A spraying drone leaves the factory without camera or lamps, and this blank covers their place on its nose until a dealer opens it for them. It sits on a flat upright face 112 mm wide, which reaches 28 mm above and below the panel's centre. Two M3 screws enter from the front, 14 mm to each side of the centre and 12 mm above it, and the camera's lead will come out of the body midway between them through a 10 mm hole. The panel sees sun, pesticide and washing but no load beyond knocks; 3,000 are made a year.

Sun and a visible place ask for ASA, moulded as a shell with a 2 mm wall. At 108 x 48 mm it stays inside the nose's flat face, and its 11 mm depth leaves room behind for the camera's lead. The sides lean by 12°, which frees them from the mould.

The screws sit at the bottom of two tubular bosses, on 2 mm floors against the body, so tightening them doesn't bend the front. The front is thinned by 0.6 mm over a round patch in the middle and over two 20 mm patches in sunk eyes, 35 mm to each side. These mark where to cut for camera and lamps, and leave 1.4 mm to cut through. Until then the panel stays closed.

CAD program (OpenSCAD, mm):

```openscad
// Camera panel. The nose's blank, with thinned patches to cut out for a camera and, in two sunk eyes, for lamps.
//
// Its back lies on the nose at z = 0, about the panel's centre; +z points forward and +y up.

$fn = 96;

M3_CLEAR = 3.4;
PANEL_SCREWS = [[-14, 12], [14, 12]];
PANEL = [[-48, -24], [48, -24], [54, -16], [54, 8], [44, 24], [-44, 24], [-54, 8], [-54, -16]];
PANEL_DEPTH = 11;
PANEL_DRAFT = 12;
PANEL_FILLET = 1.2;
LAMP_AT = [35, 1];
LAMP_D = 20;
LAMP_SINK = 1.5;
LAMP_RECESS = [[22, -12], [60, -20], [60, 16], [27, 16], [22, 10]];
GATE_H = 1.5;
COVER_T = 2;
EPS = 0.01;

// An anticlockwise outline moved inward.
function inset(points, by) =
    let (
        n = len(points),
        normals = [for (k = [0 : n - 1])
            let (edge = points[(k + 1) % n] - points[k])
            [-edge.y, edge.x] / norm(edge)]
    )
    [for (k = [0 : n - 1])
        let (a = normals[(k + n - 1) % n], b = normals[k])
        points[k] + by * (a + b) / (1 + a * b)];

// A flat-faceted solid through [z, outline] levels, from low to high, whose edges are parallel.
module stack(levels) {
    n = len(levels[0][1]);
    top = (len(levels) - 1) * n;
    polyhedron(
        points = [for (level = levels) for (p = level[1]) [p.x, p.y, level[0]]],
        faces = concat(
            [[for (k = [0 : n - 1]) k]],
            [[for (k = [n - 1 : -1 : 0]) top + k]],
            [for (low = [0 : n : top - n]) for (k = [0 : n - 1])
                let (next = (k + 1) % n)
                [low + k, low + n + k, low + n + next, low + next]]
        )
    );
}

// An outline at z0 that narrows toward z1.
module prism(points, z0, z1, draft) {
    stack([[z0, points], [z1, inset(points, (z1 - z0) * tan(draft))]]);
}

// A round boss or hole, d across at z0, that widens toward z1.
module post(x, y, d, z0, z1, draft = 0) {
    translate([x, y, z0])
        cylinder(h = z1 - z0, r1 = d / 2, r2 = d / 2 + (z1 - z0) * tan(draft));
}

module lamp_eyes(wall) {
    for (side = [0, 1])
        mirror([side, 0, 0])
            prism(inset(LAMP_RECESS, -wall / 2), PANEL_DEPTH - LAMP_SINK - wall, PANEL_DEPTH + EPS, -35);
}

// The drafted blank, with its front edge rounded.
module blank() {
    z = PANEL_DEPTH - PANEL_FILLET;
    centre = z * tan(PANEL_DRAFT) + PANEL_FILLET / cos(PANEL_DRAFT);
    steps = 13;
    stack(concat(
        [[0, PANEL]],
        [for (i = [0 : steps])
            let (a = PANEL_DRAFT + (90 - PANEL_DRAFT) * i / steps)
            [z + PANEL_FILLET * sin(a), inset(PANEL, centre - PANEL_FILLET * cos(a))]]
    ));
}

module cavity() {
    difference() {
        stack([
            [-EPS, inset(PANEL, COVER_T - EPS * tan(PANEL_DRAFT))],
            [PANEL_DEPTH - COVER_T, inset(PANEL, COVER_T + (PANEL_DEPTH - COVER_T) * tan(PANEL_DRAFT))]
        ]);
        lamp_eyes(COVER_T);
    }
}

difference() {
    union() {
        difference() {
            union() {
                blank();
                translate([-2, PANEL[0].y - 0.1, 0])
                    cube([4, 1.1, GATE_H]);  // land for the gate
            }
            lamp_eyes(0);
            cavity();
        }
        for (p = PANEL_SCREWS)
            post(p.x, p.y, 10.6, 0, PANEL_DEPTH - 1, 1);
    }
    for (p = PANEL_SCREWS) {
        post(p.x, p.y, 6.8, COVER_T, PANEL_DEPTH + EPS, 1);
        post(p.x, p.y, M3_CLEAR, -EPS, COVER_T + EPS);
    }
    for (s = [1, -1])
        post(s * LAMP_AT.x, LAMP_AT.y, LAMP_D, PANEL_DEPTH - LAMP_SINK - 0.6, PANEL_DEPTH - LAMP_SINK + EPS, 30);
    post(0, -2, 14, PANEL_DEPTH - 0.6, PANEL_DEPTH + EPS, 70);
}
```
